Bolted along the flank of a linear axis's main beam, this 1,320 mm long member houses a second guide that may see 2,500 N. Taking the joining plane and the base as zero, a 15 mm wide rail stands with its foot 12 out and its centre 32.5 up, on M4 screws at 60 pitch; its carriage has a foot 40 wide, between 33 and 45 out, and a 17 mm neck that leaves through the outer face, 50 out, under a 35 mm wide steel cover strip held by magnets 4 × 1.5. The main beam is 145 high and offers an 8 mm groove, 3 deep, at height 59.5, M5 threads at 32.5 and M5 clearance holes at 124, both at 180 pitch; four M4 screws hold each end block, and 150 beams are built a year.

The guide needs a room that is open only by a slot, along the whole length, so I extrude it in 6063-T6. A closed cell above the room stiffens it, and its outer corner is bevelled 30 × 30.

The rail's pad is 12 mm thick, and its M4 threads are tapped right through from the joining face, where the tool has free access. The seat is milled 15.6 wide, which leaves 0.3 mm each side to dial the rail parallel.

The lower joining screws are sunk into that same seat, midway between rail threads, so the rail covers them. The upper ones find their threads in a boss 12.5 mm thick. A milled tongue, 7.85 wide and 2.5 high, sets the height with 0.15 mm of play and doesn't touch the groove's floor.

The slot is 22 mm wide, 2.5 mm clear of the neck on each side. Inside, the carriage's foot has 1 mm above it and 1.5 below. Walls are 4 mm.

The part in FreeCAD (millimetres):

```python
"""Side profile. x runs along it, 0 at mid-length; z is 0 on the base. The joining plane lies at y = -40, and outward is -y, so the outer face is at y = -90."""

import FreeCAD as App
import Part
from FreeCAD import Vector
from math import radians, sin, tan

X = Vector(1, 0, 0)
Y = Vector(0, 1, 0)
CORE = {3: 2.5, 4: 3.3, 5: 4.2, 6: 5}
CLEAR = {3: 3.4, 4: 4.5, 5: 5.5, 6: 6.6}
EDGE_R = 0.5


def both(v):
    return (-v, v)


def row(count, pitch):
    return [(k - (count - 1) / 2) * pitch for k in range(count)]


STROKE = 950
LENGTH = STROKE + 440
BLOCK_T, PLATE_T = 50, 20
PROFILE_L = LENGTH - BLOCK_T - PLATE_T
MAIN_W, SIDE_W, BEAM_H = 80, 50, 145
BACK_Y = MAIN_W / 2
FRONT_Y = -BACK_Y - SIDE_W
BEVEL, BEVEL_R = 30, 6
SIDE_Z = 32.5
PORT_LOW = 6
PORT_EDGE, PORT_BEVEL, SIDE_WEB_Z = 5.5, 32.5, 59.5
PORT_THREAD = 19
SIDE_PORTS = [(FRONT_Y + PORT_EDGE, PORT_LOW, 40), (FRONT_Y + PORT_EDGE, SIDE_WEB_Z, 50),
              (FRONT_Y + PORT_EDGE, BEAM_H - PORT_BEVEL, -22), (FRONT_Y + PORT_BEVEL, BEAM_H - PORT_EDGE, -68)]
SIDE_WALL = 4
BOSS_H = 12.5
PORT_BOSS = 5
TONGUE_Z, TONGUE_W, TONGUE_H, TONGUE_PLAY, TONGUE_LEAD = SIDE_WEB_Z, 8, 2.5, 0.15, 0.4
JOIN_X, JOIN_TOP_Z = row(7, 180), 124

RAIL_W, RAIL_SCREW = 15, 4
RAIL_HOLES = 22
RAIL_PITCH = 60
RAIL_X = row(RAIL_HOLES, RAIL_PITCH)
SEAT_DEPTH, SEAT_PLAY = 1, 0.3
SIDE_SEAT = [SIDE_Z + z for z in both(RAIL_W / 2 + SEAT_PLAY)]  # room to dial the rail in
SIDE_RAIL_Y = -52
PAD_T = -BACK_Y - SIDE_RAIL_Y
M5_SINK = (10, 6)
MAGNET_W = 4
MAGNET_IN = 3
MAGNET_GROOVE = 1.8
MAGNET_PLAY = 0.4
SLOT_W, STRIP_W = 22, 35


def outline(corners):
    """A face at the profile's low end, through corners (y, z) or (y, z, radius)."""
    points = [Vector(-PROFILE_L / 2, c[0], c[1]) for c in corners]
    rounds = []
    for k, (point, corner) in enumerate(zip(points, corners)):
        radius = corner[2] if len(corner) > 2 else 0
        if not radius:
            rounds.append((point, None, point))
            continue
        a = (points[k - 1] - point).normalize()
        b = (points[(k + 1) % len(points)] - point).normalize()
        half = a.getAngle(b) / 2
        reach = radius / tan(half)
        middle = point + (a + b).normalize() * (radius / sin(half) - radius)
        rounds.append((point + a * reach, middle, point + b * reach))
    edges = []
    for k, (start, middle, end) in enumerate(rounds):
        edges.append(Part.LineSegment(rounds[k - 1][2], start).toShape())
        if middle is not None:
            edges.append(Part.Arc(start, middle, end).toShape())
    return Part.Face(Part.Wire(edges))


def eased(corners, radius=EDGE_R):
    return [c if len(c) > 2 else (*c, radius) for c in corners]


def box_corners(u0, u1, v0, v1, radius=0):
    return [(u0, v0, radius), (u1, v0, radius), (u1, v1, radius), (u0, v1, radius)]


def prism(corners):
    """Extrudes an outline over the length of the profile."""
    return outline(corners).extrude(X * PROFILE_L)


def screw_port(y, z, way, size):
    """Tools for a port along the profile, open on one side and threaded at both ends."""
    start = Vector(-PROFILE_L / 2, y, z)
    tools = [Part.makeCylinder(CORE[size] / 2, PROFILE_L, start, X),
             Part.makeBox(PROFILE_L, CORE[size] / 2, PORT_BOSS + 3, start - Y * (CORE[size] / 4)),
             Part.makeCylinder(size / 2, PORT_THREAD, start, X),
             Part.makeCylinder(size / 2, PORT_THREAD, start + X * (PROFILE_L - PORT_THREAD), X)]
    # the opening is drawn upward, then turned to its way
    return [tool.rotated(start, X, way - 90) for tool in tools]


def drill(at, into, d, depth):
    return [Part.makeCylinder(d / 2, depth, Vector(*point), into) for point in at]


def side_section():
    """A room for the side guide, under a closed cell that follows the bevel."""
    joint, tongue = -BACK_Y, (TONGUE_W - TONGUE_PLAY) / 2
    outer, inner, top = FRONT_Y + SIDE_WALL, -BACK_Y - SIDE_WALL, BEAM_H - SIDE_WALL
    boss, seat = FRONT_Y + PORT_EDGE + PORT_BOSS, SIDE_RAIL_Y - SEAT_DEPTH
    bevel, pad, lip = BEVEL - SIDE_WALL * (1 - tan(radians(22.5))), RAIL_W / 2 + 3, SLOT_W / 2
    web_low, web_top = SIDE_WEB_Z - SIDE_WALL / 2, SIDE_WEB_Z + SIDE_WALL / 2
    shell = eased([(FRONT_Y, SIDE_Z - lip), (FRONT_Y, 0, 1), (joint, 0, 0), (joint, BEAM_H, 0), (FRONT_Y + BEVEL, BEAM_H, BEVEL_R),
                   (FRONT_Y, BEAM_H - BEVEL, BEVEL_R), (FRONT_Y, SIDE_Z + lip), (outer, SIDE_Z + lip)])
    room = eased([(outer, SIDE_WEB_Z - PORT_BOSS - 1), (boss, SIDE_WEB_Z - PORT_BOSS - 1), (boss + 5, web_low), (inner, web_low),
                  (inner, SIDE_Z + pad), (seat, SIDE_Z + pad), (seat, SIDE_Z - pad), (inner, SIDE_Z - pad), (inner, SIDE_WALL),
                  (boss + 3, SIDE_WALL), (boss - 4, PORT_LOW + PORT_BOSS), (outer, PORT_LOW + PORT_BOSS), (outer, SIDE_Z - lip, EDGE_R)], 1)
    cell = eased([(inner, web_top), (inner, top), (outer + bevel, top), (outer, top - bevel), (outer, SIDE_WEB_Z + PORT_BOSS + 2), (boss, web_top)], 2)
    section = prism(shell + room).cut(prism(cell))

    added = [Part.makeCylinder(PORT_BOSS - 0.5, PROFILE_L, Vector(-PROFILE_L / 2, y, z), X) for y, z, _ in SIDE_PORTS[2:]]
    added.append(prism(box_corners(-BACK_Y - BOSS_H, -BACK_Y - 1, JOIN_TOP_Z - PORT_BOSS - 2, JOIN_TOP_Z + PORT_BOSS + 2, 2)))
    tip, low, high = TONGUE_H - BACK_Y, TONGUE_Z - tongue, TONGUE_Z + tongue
    added.append(prism([(inner + 1, low), (tip - TONGUE_LEAD, low), (tip, low + TONGUE_LEAD),
                        (tip, high - TONGUE_LEAD), (tip - TONGUE_LEAD, high), (inner + 1, high)]))
    section = section.fuse(added).removeSplitter()

    groove = (MAGNET_W + MAGNET_PLAY) / 2
    removed = [prism(box_corners(FRONT_Y - MAGNET_GROOVE, FRONT_Y + MAGNET_GROOVE, SIDE_Z + z - groove, SIDE_Z + z + groove))
               for z in both(STRIP_W / 2 - MAGNET_IN)]
    removed.append(prism(box_corners(SIDE_RAIL_Y - SEAT_DEPTH - 1, SIDE_RAIL_Y, *SIDE_SEAT)))
    for y, z, way in SIDE_PORTS:
        removed += screw_port(y, z, way, 4)
    return section.cut(removed).removeSplitter()


# rail screws
holes = drill([(x, -BACK_Y, SIDE_Z) for x in RAIL_X], -Y, RAIL_SCREW, PAD_T + SEAT_DEPTH + 1.5)
# upper joining screws
holes += drill([(x, -BACK_Y, JOIN_TOP_Z) for x in JOIN_X], -Y, 5, BOSS_H + 2)
# lower joining screws
lower = [(x, SIDE_RAIL_Y, SIDE_Z) for x in JOIN_X]
holes += drill(lower, Y, CLEAR[5], PAD_T + 0.5) + drill(lower, Y, *M5_SINK)

result = side_section().cut(holes).removeSplitter()
Part.show(result)
```
